- Joins an alternator's frame to a diesel's flywheel housing and lets the alternator's cooling air out.
- Datum: the housing's face, x 0; all on the shaft's axis.
- Engine side: SAE 1, bore 511.2, twelve M10 on 530.2. A torque wrench must reach every bolt.
- Alternator side: x 210, ring 736 outside, 640 bore, six M12 on 704.
- The shaft carries coupling discs of 466.6 diameter at x −25, and a fan of 600 diameter that turns inside this part from x 120. The part is pushed on over both. Eight M12 x 30 bolts on 438 then fix the discs to the engine's flywheel; they and their wrench come in through the air outlets, in front of the fan.
- The fan throws out 1 m³/s, to leave on both sides. Bolt-on screens cover the outlets.
- Rated torque 2,740 N m; part of the machines' weight.
- 200 a year.

Two round joints of different size, a wide belly for the fan and openings in its wall: that is a casting. Cast iron in sand suits 200 a year; one core forms the inside and the windows. It is stress-relieved, then turned and drilled.

Spigots centre both joints: 511.1 in the engine's 511.2, and 639.9 in the frame's 640. Behind the 14 mm engine flange the neck narrows to 500, which leaves 15 round each bolt's axis for a ring spanner. The throat of 478 passes over the discs with nearly 6 all round.

The barrel is 660 outside with an 11 mm wall. The 618 mouth passes over the 600 fan with 9 all round.

Three windows a side, each 32° wide and 98 long, open about 0.1 m² before the screens, so air leaves near 10 m/s. The windows start 46 in front of the fan, so the coupling's bolts, 37.5 long with their heads, go in there. Four tapped M6 holes hold the screens.

CAD program (build123d, mm):

```python
"""Adaptor."""

import math
from build123d import *

CLEAR = {4: 4.5, 5: 5.5, 6: 6.6, 8: 9, 10: 11, 12: 13.5, 16: 17.5}
LEAD_IN = 1.5  # chamfer on turned ends and bores
SAE_SPIGOT = 511.1
SAE_CIRCLE = 530.2
SAE_BOLTS = 12
SAE_OD = 553
ADAPTOR_L, ADAPTOR_FLANGE, ADAPTOR_R, CAST_WALL = 210, 14, 330, 11
ADAPTOR_THROAT, ADAPTOR_NECK, ADAPTOR_MOUTH, ADAPTOR_WALL_X = 478, 500, 618, 55  # the neck leaves 15 round each SAE bolt for the ring of a torque wrench
OUTLET_X = (74, 172)
OUTLET_ANGLES = (-40, 0, 40)
OUTLET_SPAN = 32
SCREEN_BOLT = 62
RING_OD = 736
RING_ID = 640
RING_CIRCLE = 704
RING_BOLTS = 6
SHIELD_FLANGE = 15
SPIGOT_D, SPIGOT_L = RING_ID - 0.1, 6
PLANES = {"X": Plane.YZ, "Y": Plane.XZ, "Z": Plane.XY}
RIGHT, FAR, UP = Vector(1, 0, 0), Vector(0, 1, 0), Vector(0, 0, 1)
WAYS = {"X": RIGHT, "Y": FAR, "Z": UP}
CUT = Mode.SUBTRACT
BOTH = (-1, 1)


def polar(radius, angle):
    return radius * math.cos(math.radians(angle)), radius * math.sin(math.radians(angle))


def bolt_circle(d, count, start=None, centre=(0, 0)):
    """Evenly spaced places, the first half a pitch from the sketch's first axis unless a start angle is given."""
    first = 180 / count if start is None else start
    return [(centre[0] + u, centre[1] + v) for u, v in (polar(d / 2, first + 360 * k / count) for k in range(count))]


def rounded_path(points, radii, closed):
    """Lines through the points, with an arc of the given radius at each corner."""
    corners = []
    for k, (here, radius) in enumerate(zip(points, radii)):
        if not radius:
            corners.append((here,))
            continue
        back, ahead = (points[k - 1] - here).normalized(), (points[(k + 1) % len(points)] - here).normalized()
        half = math.acos(back.dot(ahead)) / 2
        crown = here + (back + ahead).normalized() * (radius / math.sin(half) - radius)
        corners.append((here + back * radius / math.tan(half), crown, here + ahead * radius / math.tan(half)))
    edges = []
    for corner, following in zip(corners, corners[1:] + [corners[0] if closed else corners[-1]]):
        if len(corner) == 3:
            edges.append(Edge.make_three_point_arc(*corner))
        if (following[0] - corner[-1]).length > 1e-6:
            edges.append(Edge.make_line(corner[-1], following[0]))
    return Wire(edges)


def outline(points):
    """A sketch with corners (u, v) or (u, v, radius)."""
    return Face(rounded_path([Vector(*p[:2]) for p in points], [p[2] if len(p) > 2 else 0 for p in points], True))


def disc(d, bore=0):
    return Face(Wire.make_circle(d / 2), [Wire.make_circle(bore / 2)] if bore else [])


def sector(inner, outer, middle, span):
    """A part of a ring, span degrees wide."""
    arcs = [[polar(r, middle + k * span / 2) for k in (-1, 0, 1)] for r in (inner, outer)]
    return Face(Wire([*(Edge.make_three_point_arc(*arc) for arc in arcs), *(Edge.make_line(arcs[0][k], arcs[1][k]) for k in (0, 2))]))


def pattern(sketch, places):
    return [Pos(*place) * sketch for place in places]


def pad(axis, sketches, start, end, mode=Mode.ADD):
    """Extrudes one sketch or several along an axis, from start to end."""
    place = Pos(WAYS[axis] * start) * PLANES[axis].location
    faces = [place * sketch for sketch in (sketches if isinstance(sketches, list) else [sketches])]
    extrude(faces, amount=abs(end - start), dir=WAYS[axis] * math.copysign(1, end - start), mode=mode)


def pocket(axis, sketches, start, end):
    pad(axis, sketches, start, end, CUT)


def drill(axis, places, d, start, end):
    pocket(axis, pattern(disc(d), places), start, end)


def turn(axis, profile, centre=(0, 0, 0), mode=Mode.ADD):
    """Revolves a profile of (length along the axis, diameter) or (length, diameter, corner radius)."""
    way = WAYS[axis]
    plane = Plane(centre, x_dir=way, z_dir=UP if axis != "Z" else FAR)
    revolve(plane.location * outline([(p[0], p[1] / 2, *p[2:]) for p in profile]), Axis(centre, way), mode=mode)


SCREEN_BOLTS = [middle + s * SCREEN_BOLT for middle in (0, 180) for s in BOTH]


def radial_holes(angles, d, inner, outer, window=OUTLET_X):
    with Locations(*(Plane((sum(window) / 2, *polar((inner + outer) / 2, a)), z_dir=(0, *polar(1, a))) for a in angles)):
        Cylinder(d / 2, outer - inner, mode=CUT)


def outlet_windows():
    pocket("X", [sector(ADAPTOR_R - 20, ADAPTOR_R + 20, side + a, OUTLET_SPAN) for side in (0, 180) for a in OUTLET_ANGLES], *OUTLET_X)


def adaptor_body():
    barrel, flange, end, wall = 2 * ADAPTOR_R, ADAPTOR_L - SHIELD_FLANGE, ADAPTOR_L + SPIGOT_L, ADAPTOR_WALL_X
    room = barrel - 2 * CAST_WALL
    turn("X", [(-SPIGOT_L, ADAPTOR_THROAT), (-SPIGOT_L, SAE_SPIGOT - 2), (1 - SPIGOT_L, SAE_SPIGOT), (0, SAE_SPIGOT), (0, SAE_OD), (ADAPTOR_FLANGE, SAE_OD),  # SAE 1 adaptor
               (ADAPTOR_FLANGE, ADAPTOR_NECK), (wall, ADAPTOR_NECK, 4), (wall + 1, barrel - 8), (wall + 5, barrel), (flange, barrel), (flange, RING_OD), (ADAPTOR_L, RING_OD),
               (ADAPTOR_L, SPIGOT_D), (end - LEAD_IN, SPIGOT_D), (end, SPIGOT_D - 2 * LEAD_IN), (end, ADAPTOR_MOUTH),
               (flange, ADAPTOR_MOUTH, 4), (flange - 8, room, 4), (wall + CAST_WALL + 1, room, 5), (wall + CAST_WALL - 1, ADAPTOR_THROAT, 12)])


with BuildPart() as adaptor:
    adaptor_body()
    outlet_windows()
    drill("X", bolt_circle(SAE_CIRCLE, SAE_BOLTS), CLEAR[10], 0, ADAPTOR_FLANGE)
    drill("X", bolt_circle(RING_CIRCLE, RING_BOLTS), CLEAR[12], ADAPTOR_L - SHIELD_FLANGE, ADAPTOR_L)
    radial_holes(SCREEN_BOLTS, 6, ADAPTOR_R - CAST_WALL - 1, ADAPTOR_R + 1)

result = adaptor.part
```
